- A cross rail above a door in a machine guard. One holds the lower edge of a clear pane, another its upper edge.
- It spans 950 mm between two posts, 40 mm wide. Their facing sides have slots 8 mm wide, with lips 4.3 mm thick.
- A screw head can slide down inside each slot, and a key reaches it through the post.
- Pane: 5 mm thick, 2.4 kg, in rubber channel for an 8 mm slot; it reaches 8 mm into the rail.
- The door's top passes 3 mm below the lower rail, so nothing may hang down.
- Indoors, some coolant mist.
- The yearly number is 240.

The rail needs a groove for the pane and a firm joint at each end, with no bracket in the door's way. A 40 × 40 mm extruded profile in 6063-T6 gives both, and is as wide as the posts.

It is sawn to 950 mm, the clear distance between them. The profile's 6.8 mm core hole is the right size to tap M8, 22 mm deep at each end. An M8 × 20 button screw passes the post's 4.3 mm lip and keeps about 16 mm of thread. Its head is drawn tight from inside the post's slot, so nothing stands out.

One slot takes the pane's edge. The closed face looks outward and stays easy to wipe. The pane's 2.4 kg bends the rail by less than 0.1 mm, so stiffness decides nothing. Sawing, tapping and anodising are all it needs.

The model, in build123d:

```python
"""Transom rail."""

import math
from build123d import *

PITCH = {3: 0.5, 4: 0.7, 5: 0.8, 6: 1, 8: 1.25, 10: 1.5, 12: 1.75}
FENCE_W = 2470
LONG_BAY = 1435
SHORT_BAY = 480
DOOR_BAY = 950
PROFILE = 40
SLOT = 8
LIP = 4.3
CORE = 6.8
KEY_HOLE = 7.5
DOOR_GAP = 4
GASKET_BITE = 12.25
UP = (0, 0, 1)
DOWN = (0, 0, -1)
AHEAD = (1, 0, 0)
RIGHT = (0, -1, 0)
CUT = Mode.SUBTRACT
ORIGIN = [(0, 0)]


def polar(radius, angle, about=(0, 0)):
    return (about[0] + radius * math.cos(math.radians(angle)), about[1] + radius * math.sin(math.radians(angle)))


def at_z(z, points=ORIGIN):
    return [(x, y, z) for x, y in points]


HALF = PROFILE / 2
COLUMN_Y = (PROFILE + DOOR_BAY + HALF, FENCE_W - PROFILE - DOOR_BAY - HALF)
RAILS = {"long": LONG_BAY - 2 * PROFILE, "short": SHORT_BAY - 2 * PROFILE, "transom": DOOR_BAY,
         "column": COLUMN_Y[1] - COLUMN_Y[0] - PROFILE, "door": DOOR_BAY - 2 * DOOR_GAP - 2 * PROFILE}


def facing(points, out):
    return [Plane(origin=point, z_dir=out).location for point in points]


def holes(points, out, d, depth, sink=0):
    """Holes from points on a face that looks along out; sink is the depth of a 90 degree countersink."""
    with Locations(*facing(points, out)):
        Cylinder(d / 2, depth, align=(Align.CENTER, Align.CENTER, Align.MAX), mode=CUT)
        if sink:
            Cone(d / 2, d / 2 + sink, sink, align=(Align.CENTER, Align.CENTER, Align.MAX), mode=CUT)


def tapped(points, out, size, depth, through=False):
    holes(points, out, size, depth)
    if not through:
        holes(points, out, round(size - PITCH[size] + 0.01, 1), depth + 2 * PITCH[size])


def profile_section():
    """Outline and hollows of the 40 x 40 profile: three slots, and a closed face toward -y."""
    neck, floor, lip = SLOT / 2, HALF - GASKET_BITE, HALF - LIP
    room = [(lip, -9), (12.5, -9), (floor, -neck), (floor, neck), (12.5, 9), (lip, 9)]
    corner = [polar(3, a, (HALF - 3, HALF - 3)) for a in range(0, 91, 15)]
    void = [(11.5, 11.5), (17.5, 11.5), (17.5, 16.5), (16.5, 17.5), (11.5, 17.5)]

    def turn(points, angle):
        return [polar(y, angle + 90, polar(x, angle)) for x, y in points]

    slot = [(HALF, -neck), (lip, -neck), *room, (lip, neck), (HALF, neck)]
    rim = [p for angle in (0, 90, 180) for p in turn(slot + corner, angle)] + turn(corner, 270)
    return rim, [turn(slot, angle) for angle in (0, 90, 180)], [turn(room, 270)] + [turn(void, angle) for angle in (0, 90, 180, 270)]


length = RAILS["transom"]
tapped_ends = [DOWN, UP]
across = ()
through = ()
face_threads = ()
handle = ()
foot = False

_, slots, hollows = profile_section()
with BuildPart() as bar:
    with BuildSketch():
        RectangleRounded(PROFILE, PROFILE, 3)
        Circle(CORE / 2, mode=CUT)
        for points in slots + hollows:
            Polygon(*points, align=None, mode=CUT)
    extrude(amount=length)
    for out in tapped_ends:
        tapped(at_z(length if out == UP else 0), out, 8, 22, through=True)
    if foot:
        tapped(at_z(0), DOWN, 12, 35)
    if across:
        holes([(HALF, 0, z) for z in across], AHEAD, KEY_HOLE, PROFILE)
    if through:
        holes([(0, -HALF, z) for z in through], RIGHT, KEY_HOLE, PROFILE)
    if handle:
        holes([(0, -HALF, z) for z in handle], RIGHT, 8, HALF + 8)
    if face_threads:
        tapped([(0, -HALF, z) for z in face_threads], RIGHT, 5, HALF, through=True)

result = bar.part
```
